A humanoid robot carries a computer in a plastic backpack. This part joins the open tub to the flat sheet lids and holds a fan. Datum: the pack's front face on its centre line; x sideways, y up, z backward.

- Tub rim at z = 22, wall 2.4 mm, half outline (x, y): (74, 13), (101, 84), (101, 280), (86, 298). The joint is permanent.
- Lids at z = 44, half outline (66, 15), (90, 90), (90, 280), (82, 288).
- M3 lid screws on both sides at (63.5, 22), (74, 55), (84.5, 88), and at x = 85 with y = 110, 127, 153, 179, 205, 231, 247, 276. The lids come off often.
- Fan 40 x 40 x 20 mm, lying flat with its underside at y = 21, centre x = 38, z = 23. Two M3 screws at x = 22 and 54, z = 39. It blows downward and out. The tub bears its front half on two ribs, at x = 18 to 20 and 56 to 58, which end at the rim. The tub also has the front half of the air slots: five notches in its rim, 5.1 mm wide, at x = 24, 31, 38, 45 and 52.
- Dry rooms; 1,000 a year.

The two given outlines differ by 11 mm at the flanks over 22 mm of depth, so I join them with straight facets. They are flat at the flanks, top and bottom, and slightly twisted on the four slanting sides, where the outlines' edges differ in direction by 3° below and 5° above. The result is a frame, open at both ends, that a straight mould can leave, all but the fan's two screw holes. These lie across the draw and run right through the lower wall, so two pins on a slide must form them from below. At 1,000 a year with 24 screw points, injection moulding suits it, in PC-ABS, which bonds well.

The wall is 2.4 mm in plan, to match the tub's rim. Lids that come off often would wear threads in plastic, so each screw gets a threaded insert in a 5.1 mm deep hole. Its boss is 8 mm wide, 6.5 mm deep and runs into the wall, so that it doesn't stand alone.

Two blocks rise from the lower wall to y = 21 and take the fan's screws. Between them and ahead of them, five slots about 5 mm wide let the air out. They start at the joint with the tub, where the mould can form them as open notches.

The blocks start only at z = 35.2, so alone they would leave a gap 13 mm long and about 5 mm high on each side between block and tub rib. Together the two gaps would have about a fifth of the slots' area, and blown air would turn back into the pack through them. So a rib about 1.5 mm thick runs on from each block's outer side to the joint at z = 22, where it meets the tub's rib. It is as high as the block, less its draft, which leaves about 0.2 mm under the fan at the joint.

CAD program (FreeCAD, mm):

```python
"""Backpack bezel. The faceted frame between the tub and the lids."""

import math
import FreeCAD as App
import Part
from FreeCAD import Vector

X, Y, Z = Vector(1, 0, 0), Vector(0, 1, 0), Vector(0, 0, 1)

DRAFT, SEAT_DRAFT = 0.75, 0.55  # degrees: of rims, bosses and cut-outs; of a face that is screwed down
TAPER = math.tan(math.radians(DRAFT))


def oblong(u0, u1, v0, v1, z):
    return Part.makePolygon([Vector(u, v, z) for u, v in ((u0, v0), (u1, v0), (u1, v1), (u0, v1), (u0, v0))])


def symmetric(*half):
    """The corners of an outline that is mirrored about u = 0."""
    return [Vector(u, v, 0) for u, v in half] + [Vector(-u, v, 0) for u, v in reversed(half)]


def belt(start, end, z=0):
    """The outline of a belt laid anticlockwise round two circles (u, v, r)."""
    (u0, v0, r0), (u1, v1, r1) = start, end
    along = math.atan2(v1 - v0, u1 - u0)
    out = math.acos((r0 - r1) / math.hypot(u1 - u0, v1 - v0))

    def on(u, v, r, angle):
        return Vector(u + r * math.cos(angle), v + r * math.sin(angle), z)

    a, b = on(u0, v0, r0, along - out), on(u1, v1, r1, along - out)
    c, d = on(u1, v1, r1, along + out), on(u0, v0, r0, along + out)
    return Part.Wire([
        Part.LineSegment(a, b).toShape(),
        Part.Arc(b, on(u1, v1, r1, along), c).toShape(),
        Part.LineSegment(c, d).toShape(),
        Part.Arc(d, on(u0, v0, r0, along + math.pi), a).toShape(),
    ])


def drafted_slot(start, end, a, b, width, angle=DRAFT):
    """A slot from a to b between two heights, which narrows toward its end, as a mould wants it."""
    r = width / 2
    r_end = r - abs(end - start) * math.tan(math.radians(angle))
    return Part.makeLoft([belt((*a, r), (*b, r), start), belt((*a, r_end), (*b, r_end), end)], True, True)


def drafted_oblong(start, end, u0, u1, v0, v1, angle=DRAFT):
    """An oblong between two heights, which narrows toward its end."""
    u0, u1 = sorted((u0, u1))
    by = abs(end - start) * math.tan(math.radians(angle))
    return Part.makeLoft([oblong(u0, u1, v0, v1, start), oblong(u0 + by, u1 - by, v0 + by, v1 - by, end)], True, True)


INSERT = 4


def inset(corners, by):
    """Moves the sides of an anticlockwise polygon inward."""
    smaller = []
    for i, corner in enumerate(corners):
        before = corner - corners[i - 1]
        after = corners[(i + 1) % len(corners)] - corner
        n0 = Vector(-before.y, before.x, 0).normalize()
        n1 = Vector(-after.y, after.x, 0).normalize()
        smaller.append(corner + (n0 + n1) * (by / (1 + n0.dot(n1))))
    return smaller


PACK_CREASE = 22
PACK_DEEP = 44
PACK_WALL = 2.4
PACK_LID = [(66, 15), (90, 90), (90, 280), (82, 288)]  # half outlines
PACK_BASE = [(74, 13), (101, 84), (101, 280), (86, 298)]
LID_SCREWS = [(u * s, v) for s in (1, -1) for u, v in ((63.5, 22), (74, 55), (84.5, 88), (85, 110), (85, 127), (85, 153), (85, 179), (85, 205), (85, 231))]
PANEL_SCREWS = [(85 * s, v) for s in (1, -1) for v in (247, 276)]
RIM_SEATS = [Vector(u, v, PACK_DEEP) for u, v in LID_SCREWS + PANEL_SCREWS]
PACK_FAN = Vector(38, 21, 23)
PACK_FAN_HOLES = [Vector(-16, 0, 16), Vector(16, 0, 16)]


def pack_outline(half, wall, z):
    corners = [corner + Z * z for corner in inset(symmetric(*half), wall)]
    return Part.makePolygon(corners + corners[:1])


def pack_facets(wall=0):
    return Part.makeLoft([pack_outline(half, wall, z) for z, half in ((PACK_CREASE, PACK_BASE), (PACK_DEEP, PACK_LID))], True, True)


def fan_grille(s):
    """Its slots run from the crease into the tub (s = -1) and into the bezel."""
    u, v, z = PACK_FAN
    slots = []
    for across, half in ((-14, 7), (-7, 13), (0, 15), (7, 13), (14, 7)):
        wire = belt((u + across, PACK_CREASE - s, 2.55), (u + across, z + half * s, 2.35))
        slots.append(Part.Face(wire.rotated(Vector(0, 0, 0), X, 90)).extrude(Y * v))
    return slots


fan = [PACK_FAN + p for p in PACK_FAN_HOLES]

room = pack_facets(PACK_WALL)
for u, v, z in RIM_SEATS:
    room = room.cut(drafted_slot(z + 1, z - 6.5, (u, v), (u + math.copysign(8, u), v - 8 * (v < 30)), 8))
for u, v, z in fan:
    room = room.cut(drafted_oblong(PACK_DEEP + 1, z - 3.8, u - 3.8, u + 3.8, 0, v, SEAT_DRAFT))
    s = math.copysign(1, u - PACK_FAN.x)
    room = room.cut(drafted_oblong(PACK_DEEP + 1, PACK_CREASE - 1, u + 2 * s, u + 3.8 * s, 0, v, SEAT_DRAFT))  # a rib runs on to the tub's and ducts the fan's air
room = room.removeSplitter()

bezel = pack_facets().cut(room)
depth = INSERT + 1.1
r = (INSERT - 0.1) / 2
for p in RIM_SEATS:
    bezel = bezel.cut(Part.makeCone(r, r + TAPER * depth, depth, p - Z * depth))
for p in fan:
    bezel = bezel.cut(Part.makeCylinder(INSERT / 2, 10, p - Y * 10, Y))
for opening in fan_grille(1):
    bezel = bezel.cut(opening)

result = bezel.removeSplitter()
Part.show(result)
```
